- Outer cover of a rover's right side pod; it hides the frame and sheds dust and stones.
- Datum: the front arm's pivot axis on the frame's outer face; x back, h up, z outward.
- Arm pivots at (x, h) = (0, 0), (260, −32) and (530, 0), each in a 40 mm boss that must stay free.
- The arms move from z = 33 outward. The front one leads forward. The middle one trails at 9 to 69° below level, the rear one at 23 to 47°. The middle one's upper edge rises to 65 mm above the line from pivot to axle, 157 mm from the pivot.
- Four posts from the frame hold the cover at (320, 136), (525, 136), (450, 26) and (200, 5). No fastener may show outside.
- Frame: top edge at h = 158, rear end at x = 714.
- Tyres begin at z = 133.
- −40 to +60 °C, vacuum. Two a year.

One deep, closed face without screws suits a formed sheet: PC, drawn over a raised tool to about 2 mm and trimmed at the rim. Face and walls have about 2.3 times the area inside the rim, so a 2 mm sheet could thin to 0.9 mm on average; the sheet must start at 4 mm. The face then stays thicker than the walls, and has room outside for that. At two a year the tool can be a plain routed block.

Every side wall leans in by at least 2°, so that the skin comes off the tool. The lower wall between the middle and rear pivots leans in by up to 14°: the raised middle arm passes it with about 6 mm to spare, and would strike a wall that leans only 2°. The outer edge is rounded 2.8 mm.

The outline dips round the three pivot bosses instead of having holes over them. That leaves the arm heads free and keeps the rim in one plane, 0.3 mm off the frame.

The face stands about 66 mm out at the bottom and 52 mm at the top. A shallow crease, about 10 mm proud at the front, fades toward the rear. Even there the skin stays more than 50 mm inside the tyres. The face has no holes, as the posts are bonded to its inner side.

CAD program (build123d, mm):

```python
"""Right skin: the left one, mirrored.

x runs back from the front axle, y is minus the height above the ground, z runs outward from the frame's inner face.
The brief's datum lies at (240, -308, 41).
"""

from bisect import bisect
from functools import cache
from math import acos, hypot, sin, tan
from build123d import *

SEAM = 0.3  # between the rim and the frame
FRAME_FACE = 41
SKIN_WALL = 2
SKIN_EDGE = 2.8
SKIN = [  # x, height, rounding, and how far the wall to the next corner leans in
    (260, 297, 3, 9), (335, 312.5, 260, 14), (474, 266.5, 6, 4), (480, 294, 22, 6), (540, 320, 70, 18), (625, 322, 400, 21), (747, 295, 3, 3), (743, 327, 9, 3),
    (767, 333, 3, 3), (758, 344, 4, 4), (800, 374, 100, 4), (952, 465.5, 3.5, 4), (524, 458, 4, 5), (497, 412, 90, 5), (252, 334, 3, 3), (265, 316, 12, 3)]
SKIN_LEAN_AT, SKIN_FACE = 83, ((300, 107), (465, 93))  # the face: two heights, and how far out it stands there
SKIN_CREASE = ((240, 312, 11), (630, 387))  # where it starts and how proud, and where it fades


def between(rows, x):
    """A table read on straight lines."""
    k = min(max(bisect([r[0] for r in rows], x), 1), len(rows) - 1)
    a, b = rows[k - 1], rows[k]
    return a[1] + (b[1] - a[1]) * (x - a[0]) / (b[0] - a[0])


def neighbours(rows):
    return zip([rows[-1], *rows[:-1]], rows, [*rows[1:], rows[0]])


def outline(rows):
    """A face through corners (x, y) or (x, y, radius)."""
    bends = []
    for a, b, c in neighbours(rows):
        p = Vector(b[:2])
        back, on = (Vector(a[:2]) - p).normalized(), (Vector(c[:2]) - p).normalized()
        r, half = b[2] if len(b) > 2 else 0, acos(max(-1, min(1, back.dot(on)))) / 2
        bends.append((p + back * r / tan(half), p + (back + on).normalized() * (r / sin(half) - r), p + on * r / tan(half)) if r else (p,))
    edges = []
    for _, bend, following in neighbours(bends):
        edges += [Edge.make_three_point_arc(*bend)] if len(bend) > 1 else []
        edges += [Edge.make_line(bend[-1], following[0])] if (bend[-1] - following[0]).length > 1e-5 else []
    face = Face(Wire(edges))
    return face if face.normal_at().Z > 0 else -face


def inset(rows, by):
    """The corners of an anticlockwise outline, moved in by one size, or by one for each side."""
    by, moved = by if isinstance(by, list) else [by] * len(rows), []
    for k, (a, b, c) in enumerate(neighbours(rows)):
        u, v = (Vector(b[:2]) - Vector(a[:2])).normalized(), (Vector(c[:2]) - Vector(b[:2])).normalized()
        turn = u.cross(v).Z
        p = Vector(b[:2]) + ((v * by[k - 1] - u * by[k]) / turn if abs(turn) > 1e-6 else Vector(-u.Y, u.X) * by[k])
        moved.append((p.X, p.Y, *b[2:]))
    return moved


def lofted(sections, ruled=False):
    """A solid along x through sections (x, corners in y and z)."""
    return Solid.make_loft([Wire.make_polygon([(x, *p[:2]) for p in points]) for x, points in sections], ruled)


@cache
def skin_form(wall=0, below=0):
    """What lies under the left side skin's outer face, less a wall; it reaches below the rim by a size."""
    lean = [row[3] / SKIN_LEAN_AT for row in SKIN]
    rounds = [r - wall * (1 if (Vector(b[:2]) - Vector(a[:2])).cross(Vector(c[:2]) - Vector(b[:2])).Z > 0 else -1) for (a, b, c), r in zip(neighbours(SKIN), (row[2] for row in SKIN))]
    levels = [Pos(0, 0, FRAME_FACE + h) * outline([(x, y, r) for (x, y, *_), r in zip(inset(SKIN, [k * h + wall * hypot(1, k) for k in lean]), rounds)]).outer_wire() for h in (-below, 78)]
    (x0, z0, proud), (x1, z1) = SKIN_CREASE

    def face(z, more=0):
        return z, between(SKIN_FACE, z) + more - wall

    with BuildPart() as side:
        add(lofted([(x, [face(240), face(480), (480, 0), (240, 0)]) for x in (200, 1000)]))
        add(lofted([(x0, [face(z0 - 30, -1), face(z0, proud), face(z0 + 62, -1)]), (x1, [face(z1 - 2, -1), face(z1, -0.2), face(z1 + 4, -1)])]))
    with BuildPart() as form:
        add(Solid.make_loft(levels, True))
        add(side.part, mode=Mode.INTERSECT)
        walls = form.faces().filter_by(lambda f: abs(f.normal_at().Z) < 0.5).edges()
        fillet([edge for edge in form.faces().filter_by(lambda f: f.normal_at().Z > 0.5).edges() if edge in walls], SKIN_EDGE - wall)
    return form.part


@cache
def make_left_skin():
    with BuildPart() as skin:
        add(skin_form(0, -SEAM))
        add(skin_form(SKIN_WALL, 8), mode=Mode.SUBTRACT)
    return skin.part


part = make_left_skin()
plane = Plane.XZ

with BuildPart() as other:
    add(part.mirror(plane))

result = other.part
```
